A battery socket on top of a robot motor is used only while the encoder's cable is off; the rest of the time its open end must be shut against dust, oil and washing water, by hand and without tools. The socket's nose is 11 × 6 mm with 1 mm corners and stands 13 mm above a 23 mm square flange. Four screw heads, 5.5 mm across, sit on that flange on a 17 mm square about the nose, and there is free room above. The motor is made 4,000 times a year.

It has to seal and hold with no fastener, so it is a rubber cap that grips by its own stretch, compression-moulded in oil-resistant NBR.

The cavity is 10.6 × 5.6 at its mouth, 0.4 under the nose each way. It is 19.5 deep for a nose of 13, so the cap's rim reaches the flange before the nose touches the end.

Outside it is 15 × 10, which gives a 2.2 wall at the mouth and clears the screw heads by more than 1, even when stretched. At 22 tall it leaves enough to take hold of with a glove. The outside tapers by 2° and the cavity by 0.5°, so cap and core part cleanly, and the top edge is rounded by 0.8.

The part in build123d (millimetres):

```python
"""Port cap. Rubber, stretched over the port's nose."""

from build123d import *

PORT_NOSE = (11, 6, 13)
CAP_SIZE, CAP_DRAFT, CAP_GRIP = (15, 10, 22), 2, 0.4

with BuildPart() as cap:
    with BuildSketch():
        RectangleRounded(*CAP_SIZE[:2], 2)
    extrude(amount=CAP_SIZE[2], taper=CAP_DRAFT)
    fillet(cap.edges().group_by(Axis.Z)[-1], 0.8)
    with BuildSketch():
        RectangleRounded(PORT_NOSE[0] - CAP_GRIP, PORT_NOSE[1] - CAP_GRIP, 1)
    extrude(amount=CAP_SIZE[2] - 2.5, taper=0.5, mode=Mode.SUBTRACT)

result = cap.part
```
